This is a side panel between the two decks of a survey drone, on the left, near the nose. It holds a navigation light and lets warm air out of the electronics bay.

Measure from the midpoint of two 3.4 mm holes in the lower deck, 64 mm apart fore and aft; up and towards the nose are positive.

- Decks: 1.5 mm thick, 68 mm between faces. The upper has 3.6 mm holes above the lower ones, and goes on last; the panel must not prop it.
- Lens: flat back 10 x 60 mm, centred 12 mm forward and 34 mm up, 0.7 mm outboard of the hole line. Its light guide, 6 x 34 mm, reaches 7 mm inwards.
- Lamp board: 24 x 54 mm, same centre, front face 8 mm inboard of the hole line; 2.7 mm holes 22.5 mm above and below centre.
- Air: at least 50 mm² of free way, with no straight path for rain.
- Need: 60 a year.

Light, vents and fixings all fit in one sintered PA12 piece, printed flat without a tool. The sheet is 1.4 mm thick, between two 6 mm pillars 64 mm apart. These are screwed from below through 2.3 mm pilots; above, 3 mm pegs sit loosely in the upper deck, with 0.4 mm left over each pillar so that it can't prop the deck.

A 6.6 x 34.6 mm slot passes the light guide with 0.6 mm of play, and the lens's wider back covers it. Two 5.4 mm bosses hold the board at its 8 mm distance, with 1.7 mm pilots for small screws.

The vents go in the rear half, clear of the board: three slots of 3 x 42 mm. Behind them stands a 1 mm baffle with a 3 mm gap, closed at the sides and foot. Air passes through the gap's open top, 20 x 3 = 60 mm².

A baffle that is open below doesn't keep the rain out: if it ends 4 mm below the slots, drops that fall steeper than 53° from the horizontal pass straight under it, and what it catches drips into the bay. This one ends 4 mm above the slots instead, so a straight path over it would have to climb inwards at 53° or more, which rain doesn't. Its floor lies 0.5 mm above the slots' rounded lower ends, so that water runs back out through them.

The model, in build123d:

```python
"""Left light panel. In the result, the origin lies midway between the pillars, 34 mm above the lower deck's upper face; x points aft, y up and z outboard."""

import math
from build123d import *

DECK_T = 1.5
FRAME_H = 68
PILOT, SMALL_PILOT = 2.3, 1.7  # for thread-forming screws of 2.9 and 2.2
PILLAR_D = 6
PEG_D = 3
WALL_PLAY = 0.4
PRINT_PLAY = 0.6  # on a diameter or width of a printed piece
PANEL_HALF = 32
VENT, BAFFLE_GAP = (3, 42), 3
LIGHT_X = 12
LIGHT_SCREW = 22.5
LIGHT_BACK = 8
LIGHT_GUIDE = (6, 34, 7)
LEAD_IN = 0.4
SKIN = 1.4
CUT = Mode.SUBTRACT


def level(z):
    return Plane.XY.offset(z)


def outline(corners, inset=0):
    """A face through corners (x, y) or (x, y, radius), drawn smaller by inset all round."""
    points = [Vector(c[0], c[1]) for c in corners]
    hand = math.copysign(1, sum(a.cross(b).Z for a, b in zip(points, points[1:] + points[:1])))
    runs = []
    for k, corner in enumerate(corners):
        a, b = (points[k] - points[k - 1]).normalized(), (points[(k + 1) % len(points)] - points[k]).normalized()
        turn = math.atan2(a.cross(b).Z, a.dot(b))
        p = points[k] + Vector(-a.Y - b.Y, a.X + b.X) * (hand * inset / (1 + a.dot(b)))
        if len(corner) == 2:
            runs.append([p])
            continue
        r = max(corner[2] - inset * math.copysign(1, turn * hand), 1)
        leg = r * math.tan(abs(turn) / 2)
        runs.append([p - a * leg, p + (b - a).normalized() * (math.hypot(r, leg) - r), p + b * leg])
    edges = []
    for run, following in zip(runs, runs[1:] + runs[:1]):
        edges += [Edge.make_three_point_arc(*run)] if len(run) == 3 else []
        edges.append(Edge.make_line(run[-1], following[0]))
    return Face(Wire(edges))


def bosses(plane, spots, d, amount, both=False, mode=Mode.ADD):
    with BuildSketch(plane) as sketch:
        with Locations(*spots):
            Circle(d / 2)
    extrude(sketch.sketch, amount, both=both, mode=mode)


def holes(plane, spots, d, amount, both=False):
    bosses(plane, spots, d, amount, both, CUT)


def pads(plane, spots, w, h, amount, r=0, both=False, mode=Mode.ADD):
    with BuildSketch(plane) as sketch:
        with Locations(*spots):
            RectangleRounded(w, h, r) if r else Rectangle(w, h)
    extrude(sketch.sketch, amount, both=both, mode=mode)


def turned(corners, plane=Plane.XY, mode=Mode.ADD, inset=0):
    """A profile of (radius, height) revolved about the plane's normal."""
    with BuildSketch(Plane(plane.origin, plane.x_dir, -plane.y_dir)) as sketch:
        add(outline(corners, inset))
    revolve(sketch.sketch, Axis(plane.origin, plane.z_dir), mode=mode)


def wall(half, thickness, vents=()):
    """A wall between the decks, facing +z. Each pillar is screwed to the lower deck and only pegged in the upper one, with play, so it neither props the deck nor rattles."""
    pads(Plane.XY, [(0, 0)], 2 * half, FRAME_H - 2 * WALL_PLAY, thickness / 2, both=True)
    top, r, peg = FRAME_H / 2, PILLAR_D / 2, PEG_D / 2
    for x in (half, -half):
        pillar = Plane((x, 0, 0), (0, 0, 1), (0, 1, 0))
        turned([(0, -top), (r - LEAD_IN, -top), (r, LEAD_IN - top), (r, top - WALL_PLAY), (peg, top - WALL_PLAY), (peg, top + DECK_T - LEAD_IN), (peg - LEAD_IN, top + DECK_T), (0, top + DECK_T)], pillar)
        holes(pillar.offset(-top), [(0, 0)], PILOT, 9)
    if vents:  # behind them a baffle, open at the top; its floor, 0.5 above the slots' lower ends, sheds the rain back out through them
        pads(Plane.XY, [(x, 0) for x in vents], *VENT, thickness, r=1.4, both=True, mode=CUT)
        back, middle, wide = level(-thickness / 2), sum(vents) / len(vents), vents[-1] - vents[0] + VENT[0] + 1
        pads(back, [(middle, 1.75)], wide + 2, VENT[1] + 4.5, -BAFFLE_GAP - 1)
        pads(back, [(middle, 2.75)], wide, VENT[1] + 4.5, -BAFFLE_GAP, mode=CUT)


def make_light_panel():
    screws = [(LIGHT_X, LIGHT_SCREW), (LIGHT_X, -LIGHT_SCREW)]
    with BuildPart() as panel:
        wall(PANEL_HALF, SKIN, (-20, -12, -4))
        pads(Plane.XY, [(LIGHT_X, 0)], LIGHT_GUIDE[0] + PRINT_PLAY, LIGHT_GUIDE[1] + PRINT_PLAY, SKIN, r=2, both=True, mode=CUT)
        bosses(Plane.XY, screws, 5.4, -LIGHT_BACK)
        holes(Plane.XY, screws, SMALL_PILOT, LIGHT_BACK, both=True)
    return panel.part


right = make_light_panel()
with BuildPart() as panel:
    mirror(right, about=Plane.YZ)

result = panel.part
```
